A robot arm's first joint has to stand 98 mm above its mounting plate. The plate has four M8 threads on a 170 mm circle and, at 45° between them, two opposite 8 mm dowels on the same circle, whose distance scatters by ±0.12. On top, the joint ends in a spigot of 135.9, 14 deep, with eight M5 radial threads 6.5 below the upper face; a rubber band 13 wide must cover those screws. Cables pass up the middle. The joint can load this part with 433 N m of tilting moment. Build rate: 200 a year.

Everything here is round, so I turn it from thick-walled 6061-T6: a tube 148 outside and 132 inside, on a flange 12 thick. The bore is left to the cables.

The flange is 190 across. That puts the M8 heads clear of the tube and still on full metal. At 433 N m each screw pulls with at most about 2.5 kN.

Two tight holes would not fit dowels whose distance varies. One hole is 8.03, and the other is a slot 8.03 wide and 10 long that points at it: it takes up the distance, and still stops the arm from turning. Both are cut in one set-up.

At the top a 136 mm socket takes the spigot. The eight screws are countersunk below a groove 1 deep for the band. The wall there is 5 thick, and bends at about 6 MPa, screw holes aside.

The model, in FreeCAD:

```python
"""Foot."""

import FreeCAD as App
import Part
from FreeCAD import Vector

CLEARANCE = {3: 3.4, 4: 4.5, 5: 5.5, 6: 6.6, 8: 9, 10: 11}
LEAD = 0.5
UP = Vector(0, 0, 1)
RIGHT = Vector(1, 0, 0)

SHOULDER_HEIGHT = 181
GAP = 1

# A spigot in a socket, held by radial screws under a rubber band.
R, SPIGOT, BAND, SCREW, COUNT = 74, 68, 13, 5, 8
DEPTH = BAND + 1
AXIS = 82  # height of the branch

FOOT_D, FOOT_CIRCLE, FOOT_FLANGE, FOOT_HEIGHT = 190, 170, 12, SHOULDER_HEIGHT - AXIS - GAP
FOOT_PIN_FIT, FOOT_SLOT = 8.03, 10  # two ISO 2338 dowels: one in a reamed hole, the other in a slot that points at it


def circle_of(shape, count, start=0):
    return [shape.rotated(Vector(), UP, start + 360 * k / count) for k in range(count)]


def oblong(length, width):
    x, r = (length - width) / 2, width / 2
    return Part.Face(Part.Wire([
        Part.LineSegment(Vector(-x, -r, 0), Vector(x, -r, 0)).toShape(),
        Part.Arc(Vector(x, -r, 0), Vector(x + r, 0, 0), Vector(x, r, 0)).toShape(),
        Part.LineSegment(Vector(x, r, 0), Vector(-x, r, 0)).toShape(),
        Part.Arc(Vector(-x, r, 0), Vector(-x - r, 0, 0), Vector(-x, -r, 0)).toShape(),
    ]))


def turned(*profile):
    """A body of revolution through (r, z), or (r, z, chamfer)."""
    points = []
    for before, (r, z, *size), after in zip([profile[-1], *profile], profile, [*profile[1:], profile[0]]):
        corner = Vector(r, 0, z)
        if size:
            for p in (before, after):
                points.append(corner + (Vector(p[0], 0, p[1]) - corner).normalize() * size[0])
        else:
            points.append(corner)
    return Part.Face(Part.makePolygon(points + points[:1])).revolve(Vector(), UP, 360)


def sunk(size, depth):
    """Clearance holes with the countersink of ISO 10642."""
    r, head = CLEARANCE[size] / 2, 1.12 * size
    return turned((0, 1.5), (head + 1.5, 1.5), (r, r - head), (r, -depth), (0, -depth))


foot = turned(
    (SPIGOT - 2, 0, 1),
    (FOOT_D / 2, 0, LEAD),
    (FOOT_D / 2, FOOT_FLANGE, 1),
    (R, FOOT_FLANGE, 3),
    (R, FOOT_HEIGHT - BAND),
    (R - 1, FOOT_HEIGHT - BAND),
    (R - 1, FOOT_HEIGHT),
    (SPIGOT, FOOT_HEIGHT, LEAD),
    (SPIGOT, FOOT_HEIGHT - DEPTH),
    (SPIGOT - 2, FOOT_HEIGHT - DEPTH),
)

screw = sunk(SCREW, 7)
screw.Placement = App.Placement(Vector(R - 1.3, 0, FOOT_HEIGHT - BAND / 2),
                                App.Rotation(Vector(0, 1, 0), UP, RIGHT, "ZXY"))
foot_screw = Part.makeCylinder(CLEARANCE[8] / 2, FOOT_FLANGE, Vector(FOOT_CIRCLE / 2, 0, 0))
pin = Part.makeCylinder(FOOT_PIN_FIT / 2, FOOT_FLANGE, Vector(FOOT_CIRCLE / 2, 0, 0))
slot = oblong(FOOT_SLOT, FOOT_PIN_FIT).extrude(Vector(0, 0, FOOT_FLANGE))
slot.translate(Vector(-FOOT_CIRCLE / 2, 0, 0))

foot = foot.cut(circle_of(screw, COUNT, 180 / COUNT))
foot = foot.cut(circle_of(foot_screw, 4, 45) + [pin, slot])

result = foot.removeSplitter()
Part.show(result)
```
